A removable frame fences the changing surface of a chest. This is its long rail, used at the front and at the rear: 10,000 a year.

- It stands on a top board 500 mm deep, flush with the board's edge. A mat 460 mm deep lies between the two rails, with rolls 50 mm high along them.
- Its upper edge must be at least 60 mm above the board.
- The frame's end pieces have their inner faces 800 mm apart. Each carries a headed cam bolt 19 mm above the board and an 8 mm dowel 51 mm above it, both 7.5 mm in from the board's edge. The bolt takes a 15 mm cam centred 34 mm from the end piece's inner face; the dowel stands 19 mm out of that face.
- A child or carer may push outward at its middle with 100 N; it must not break.
- Seen and touched from all sides, wiped with a damp cloth.

The mat limits the thickness: two 20 mm rails would leave it no play at all. With 15 mm MDF it has 10 mm in all, and the bolts and dowels sit at mid-thickness.

The rail is 800 x 70 mm. Pushed with 100 N at mid-span it bows 100 x 800³ / (48 x 3,000 x 19,690) = 18 mm, which is a lot, but the stress is only 20,000 / 2,625 = 7.6 MPa, well within what MDF bears. I accept the bow, since it springs back.

The cams go into the inner face, 34 mm from the ends and 12 mm deep. At 19 mm above the board they lie low, behind the mat's rolls, and the face seen from the room stays plain. Edges are rounded by 1 mm and corners by 1.5 mm, for hands and for an even coat of lacquer.

CAD program (CadQuery, mm):

```python
"""Frame rail. The origin is at its centre; as it stands on the chest, +Y points down to the board and +Z in toward the mat."""

import cadquery as cq

BOARD = 15
EDGE_R, CORNER_R = 1, 1.5
FRAME_W, RIM_H = 800, 70
GRID = 32
CAM_D, CAM_IN, CAM_DEEP = 15, 34, 12
CAM_RAMP_R = 5
BOLT_PASSAGE = 8
DOWEL_L, DOWEL_D = 30, 8
DOWEL_IN = 11
LEFT, RIGHT = HANDS = (-1, 1)


def cam_holes(panel, length, hand):
    cam = (
        cq.Workplane("XY", origin=(hand * (length / 2 - CAM_IN), GRID / 2, BOARD / 2))
        .circle(CAM_D / 2)
        .extrude(-CAM_DEEP)
    )
    bolt = (
        cq.Workplane("YZ", origin=(hand * length / 2, GRID / 2, 0))
        .circle(BOLT_PASSAGE / 2)
        .extrude(-hand * (CAM_IN - CAM_RAMP_R))
    )
    return panel.cut(cam).cut(bolt)


def edge_dowel_holes(panel, length, hand):
    dowel = (
        cq.Workplane("YZ", origin=(hand * length / 2, -GRID / 2, 0))
        .circle(DOWEL_D / 2)
        .extrude(-hand * (DOWEL_L - DOWEL_IN))
    )
    return panel.cut(dowel)


def ease(panel, across):
    """Rounds the edges of both faces."""
    return panel.faces(f"<{across} or >{across}").edges().fillet(EDGE_R)


rail = cq.Workplane("XY").box(FRAME_W, RIM_H, BOARD).edges("|Z").fillet(CORNER_R)
rail = ease(rail, "Z")
for h in HANDS:
    rail = cam_holes(rail, FRAME_W, h)
    rail = edge_dowel_holes(rail, FRAME_W, h)

result = rail
```
